This plate ends the welded aluminium pedestal of a robot-carried welding gun, and an adapter for the robot's wrist is bolted to it. From the plate's centre, the adapter has four M10 bolts on a rectangle of 162 x 226 mm and two 10 mm dowels at (0, -109) and (10, 109). Behind the plate stand two gussets, 12.7 mm thick, whose outer faces are 177.8 mm apart across the 226 mm direction; their fillet welds have 8 mm legs. The gun weighs 159 kg and is swung at up to 1.8 g, which brings about 2.8 kN and 1,400 N m in any direction. Sixty are made a year.

The bolts stand 24 mm outside the gussets, so the plate's corners work as short cantilevers. At worst, across the diagonal, a bolt pulls with 700 x √(1/0.162² + 1/0.226²) + 700 = 6,000 N. In 19 mm plate, over a strip about 38 mm wide, that gives 6,000 x 24 / 2,290 = 63 MPa. Welded 6061 yields above 100 MPa beside its seams.

The outline is 190 x 254 mm, which leaves 14 mm from each bolt's centre to the edge. A 20 mm washer still clears the gusset's weld by 6 mm.

I laser cut the blank and break its edges. Facing and drilling wait until after welding, since the heat pulls the plate out of flat. The bolt holes are 11 mm. The dowel holes are reamed 0.03 mm under 10 mm so that they hold the dowels, and the offset one keeps the adapter from going on the wrong way round.

CAD program (CadQuery, mm):

```python
"""Flange plate."""

import cadquery as cq

LEAD = 0.5
EDGE_BREAK = 0.4  # on the rim and at the mouths of the bolt holes
CLEAR_M10 = 11
FLANGE_W = 190
FLANGE_L = 254
FLANGE_T = 19
FLANGE_BOLTS = (162, 226)
DOWEL_D = 10
DOWEL_TIGHT = 0.03
FLANGE_DOWELS = 218
DOWEL_OFFSET = 10  # one of the two dowels stands aside, so that the adapter goes on one way only


def dowel_pair(pitch):
    return [(0, -pitch / 2), (DOWEL_OFFSET, pitch / 2)]


reamed = DOWEL_D - DOWEL_TIGHT

result = (
    cq.Workplane("XY")
    .box(FLANGE_W, FLANGE_L, FLANGE_T, centered=(True, True, False))
    .edges("|Z")
    .fillet(3)
    .faces("|Z")
    .edges()
    .chamfer(EDGE_BREAK)
    .faces(">Z")
    .workplane(origin=(0, 0, FLANGE_T))
    .rarray(*FLANGE_BOLTS, 2, 2)
    .cskHole(CLEAR_M10, CLEAR_M10 + 2 * EDGE_BREAK, 90)
    .faces(">Z")
    .workplane(origin=(0, 0, FLANGE_T))
    .pushPoints(dowel_pair(FLANGE_DOWELS))
    .cskHole(reamed, reamed + 2 * LEAD, 90)
)
```
